- Holds loose metal bushes, 8 mm across and 12 mm long, in a vibratory feeder. They climb three ramps on its inner wall to a ledge on its rim.
- Datum: the axis, at the underside of the floor.
- Below: a flat carrier disc of 250 mm, with one M12 bolt on the axis.
- Ramps, from the lowest: 15.9 mm wide, from 6 to 69 mm up; 19.1 mm wide, from 64 to 103 mm; 14.3 mm wide, from 99 to 135 mm. No ramp may overhang the one below.
- The ledge lies on the rim at 133 mm. Bushes run on it at a radius of 178.8 mm.
- Room: a radius of 240 mm.
- The drive twists the bowl by up to 0.2° each way, near 50 Hz, for two shifts a day.
- 12 a year.

Knurled bushes scour the surface all day, and ramps are welded to it, so I take stainless steel 304, 1.9 mm thick. At 12 a year, spinning over one stepped mandrel costs little tooling and leaves no seam for a bush to catch on.

The rim sets the sizes from the top down. An outside radius of 185 mm puts the wall just outside the bushes' path. Inside it the top ramp takes 14.3 mm, so the next wall can stand at 170 mm. The middle ramp takes 19.1 mm more, which brings the lowest wall to 150 mm. Each of these two ramps then ends just outside the inner face of the wall below it and overhangs nothing. Short slopes join the three walls, and the bends have an inner radius of 3 mm.

The two lower walls stop at 52 and 89 mm, so that the slopes above them pass under the next ramps, which start at 64 and 99 mm. Their own ramps climb on to 69 and 103 mm. There these have no wall to be welded to, and alone they leave gaps of up to 20 and 15 mm at their outer edges, where an 8 mm bush drops through or jams. So a filler of 3 mm stainless sheet closes each gap, welded to the ramp and to the bowl, with the welds ground flush on top. It runs from where the ramp leaves its wall to just short of the next ramp, which starts at 159° for the middle ramp and 27° for the top one, anticlockwise from x. The lower filler is level with its ramp. The upper one ends at 99.1 mm, half a millimetre above its ramp, so that a bush steps down on to the top ramp and not up.

The floor is flat, with a 13.5 mm hole for the bolt. It lies on the carrier over the disc's full 250 mm, but the one bolt presses only its middle down. Whether friction there passes the twist is to be tested.

The model, in CadQuery:

```python
"""Bowl."""

from math import dist
import cadquery as cq

Z = cq.Vector(0, 0, 1)
COVER_T = 1.9
CLEARANCE = {4: 4.5, 4.8: 5.5, 5: 5.5, 6: 6.6, 8: 9, 10: 11, 12: 13.5, 16: 17.5, 20: 22}
BOWL_BEND = 3
BOWL_STEPS = [(150, 0), (150, 52), (170, 59), (170, 89), (185, 94), (185, 133)]  # radius, height
RAMP_T, FILLER_W, FILLER_GAP = 3, 24, 0.2  # the fillers' width before they are trimmed, and their distance from the line of the wall below
FILLERS = [(0, 48.1, 65.2, 241.2, 81.7), (2, 84.5, 99.1, 81.2, 53.7)]  # step of the bowl, start height, end height, start angle, degrees


def outline(corners):
    """A wire in the XZ plane through corners (x, z, radius)."""
    wire = cq.Wire.makePolygon([cq.Vector(x, 0, z) for x, z, _ in corners], close=True)
    for x, z, r in corners:
        if r:
            wire = wire.fillet2D(r, [v for v in wire.Vertices() if dist(v.toTuple(), (x, 0, z)) < 1e-6])
    return wire


def folded(path, t, r=None):
    """The section of a sheet whose one face follows path, with its thickness on the left and bends of inner radius r."""
    r, points = r or t, [cq.Vector(*p) for p in path]
    lefts = [Z.cross(b - a).normalized() for a, b in zip(points, points[1:])]
    face, back = [], []
    for point, before, after in zip(points, lefts[:1] + lefts, lefts + lefts[-1:]):
        turn = before.cross(after).z
        inner = point + (before + after) * (t / (1 + before.dot(after)))
        radii = (0, 0) if abs(turn) < 1e-9 else (r + t, r) if turn > 0 else (r, r + t)
        face.append((point.x, point.y, radii[0]))
        back.append((inner.x, inner.y, radii[1]))
    return face + back[::-1]


def turned(profile):
    """Revolves a profile of (radius, z, bend) about the z axis."""
    return cq.Workplane("XZ").add(outline(profile)).toPending().revolve(360, (0, 0, 0), (0, 1, 0))


def filler(step, start, end, turn, angle):
    """Closes the gap beside a ramp that has climbed past its wall. It climbs clockwise, and is trimmed halfway into the bowl's sheet, so that the two join."""
    radius = BOWL_STEPS[step][0] - COVER_T + FILLER_GAP + FILLER_W / 2
    middle = folded([(0, 0), *BOWL_STEPS], COVER_T / 2, BOWL_BEND + COVER_T / 2)[len(BOWL_STEPS) + 1:]
    path = cq.Wire.makeHelix((end - start) * 360 / angle, end - start, radius, center=cq.Vector(0, 0, start), lefthand=True)
    strip = (
        cq.Workplane(cq.Plane(path.startPoint(), xDir=(1, 0, 0), normal=path.tangentAt(0)))
        .rect(FILLER_W, RAMP_T)
        .sweep(path, isFrenet=True)
    )
    return strip.rotate((0, 0, 0), (0, 0, 1), turn).intersect(turned([(0, BOWL_STEPS[-1][1], 0), *middle]))


result = turned(folded([(CLEARANCE[12] / 2, 0), *BOWL_STEPS], COVER_T, BOWL_BEND))
for sizes in FILLERS:
    result = result.union(filler(*sizes))  # welded in
```
